Two sheet flaps shut under a sediment core, drawn together by a pair of tension springs. Each flap needs a cross member for the springs to pull on.

Take the flap's middle as datum. Its two side flanges are titanium grade 2 sheet, 2 mm thick, with their outer faces at ±122 mm and a 10.3 mm hole in each. Fixed hinge supports fill the space from 123 to 143 mm on both sides, above the member. The springs' centre lines are at ±156 mm, their hooks are 3.5 mm wire, and nothing may reach beyond ±175 mm.

Each spring pulls with 190 N when shut and 335 N when open. The flap swings by about 80° while the springs stay level, so the hooks turn that far on the member at every stroke, and they must not wander. Muddy seawater, 16 a year.

The springs hang outside the flanges, so each end is a short cantilever. At 335 N and 156 − 122 = 34 mm, the moment at the flange is 11.4 N m. A 10 mm bar takes that with 116 MPa, against 275 for titanium grade 2. An 8 mm bar would see 227, with too little left for knocks.

It is ground bar, 340 mm long, so it ends 5 mm inside the limit. It passes through both flange holes and is welded there, which the matching grade allows.

At ±156 mm a groove is turned, 4 mm wide and 8 mm across at its root. It keeps the 3.5 mm hook in place and still lets it turn. The root is thinner, but the load's lever there is only about 2 mm, so it isn't the weak section. Both ends have a small chamfer for threading through the flanges and hooks.

The part in build123d (millimetres):

```python
"""Flap bar. The springs hook into its grooves, outside flaps and hinge bars."""

from build123d import *

FLAP_BAR_D, FLAP_BAR_HALF, FLAP_SPRING_Y, FLAP_GROOVE = 10, 170, 156, (8, 4)
LEAD = 0.5  # the chamfer at both ends


def half_section(*points):
    """Half the section of a turned piece, as (radius, z), to revolve about Z."""
    with BuildSketch(Plane.XZ) as section:
        with BuildLine():
            Polyline(*points, close=True)
        make_face()
    return section.sketch


def turned(*points):
    with BuildPart() as piece:
        revolve(half_section(*points), Axis.Z)
    return piece.part


r, (root, wide) = FLAP_BAR_D / 2, FLAP_GROOVE
end = [(r, FLAP_SPRING_Y - wide / 2), (root / 2, FLAP_SPRING_Y - wide / 2), (root / 2, FLAP_SPRING_Y + wide / 2), (r, FLAP_SPRING_Y + wide / 2), (r, FLAP_BAR_HALF - LEAD), (r - LEAD, FLAP_BAR_HALF), (0, FLAP_BAR_HALF)]

result = turned(*[(x, -z) for x, z in end[::-1]], *end)
```
